In a robot's forearm a thin steel drive shaft runs between a gear case and a motor plate, both of aluminium. We need the housing that carries its bearings and keeps the two ends in line.

The facing sides of case and plate are 159 mm apart. Take the case's face as zero, with the plate's at 159 mm. Both have a 28 mm H7 bore in line with the shaft, right through the case's 8 mm wall and the 10 mm plate.

The shaft is 15 mm across between its shoulders, which lie at 5.5 and 153 mm. Outside each shoulder sits a ball bearing, 12 × 24 × 6 mm. The shaft needs 0.5 mm of end play. A lip seal, 24 mm outside and 7 mm wide, follows from 160 to 167 mm, with oil beyond it.

Gear forces load the bearings with up to about 650 N. Make 1,500 a year, one per arm.

A single tube does both jobs. Its ends are 8 mm spigots, 28.04 mm across, pressed into case and plate. Between them it is 30 mm across, and the shoulders set the 159 mm distance.

Each end is bored 24 mm for 14 mm of length. The inner shoulders are 147 mm apart and the shaft's are 147.5 mm, which gives the 0.5 mm of end play. Aluminium outgrows the steel shaft by about 0.08 mm over 50 K, so the bearings never bind.

The bearings lie almost wholly inside the thick middle. Pressing in narrows only the 2 mm walls of the mouths, so shaft and bearings have to go in first. The seal then fills the mouth at the plate.

Aluminium 6061 matches case and plate, and the press fits hold as they warm. The piece is turned from drawn tube. Each bearing seat is bored in the same clamping as the spigot round it, which keeps them concentric.

CAD program (CadQuery, mm):

```python
"""J6 shaft tube, along Z. The case's face, the brief's zero, lies at z = 475 and the plate's at z = 634."""

import cadquery as cq

TIGHT = 0.02

WRIST_X = 634
J6_MOTOR_X = 441
CASE_TO = J6_MOTOR_X + 34
TUBE_SEAT, TUBE_END, TUBE_BEARING = 28, 8, 24

seats = (
    cq.Workplane("XY", origin=(0, 0, CASE_TO - TUBE_END))
    .circle(TUBE_SEAT / 2 + TIGHT)
    .extrude(WRIST_X - CASE_TO + 2 * TUBE_END)
)
barrel = cq.Workplane("XY", origin=(0, 0, CASE_TO)).circle(30 / 2).extrude(WRIST_X - CASE_TO)

result = (
    seats.union(barrel)
    # the bore, with a bearing's seat at each end
    .faces(">Z").workplane(origin=(0, 0, 0)).cboreHole(21, TUBE_BEARING, TUBE_END + 6)
    .faces("<Z").workplane(origin=(0, 0, 0)).hole(TUBE_BEARING, TUBE_END + 6)
    # a chamfer on each square outer edge: the bore's, the barrel's and the ends'
    .edges("%CIRCLE").edges(cq.selectors.RadiusNthSelector(0)).chamfer(0.4)
    .edges("%CIRCLE").edges(cq.selectors.RadiusNthSelector(-1)).chamfer(0.392)
    .faces("<Z or >Z").edges().chamfer(0.4)
)
```
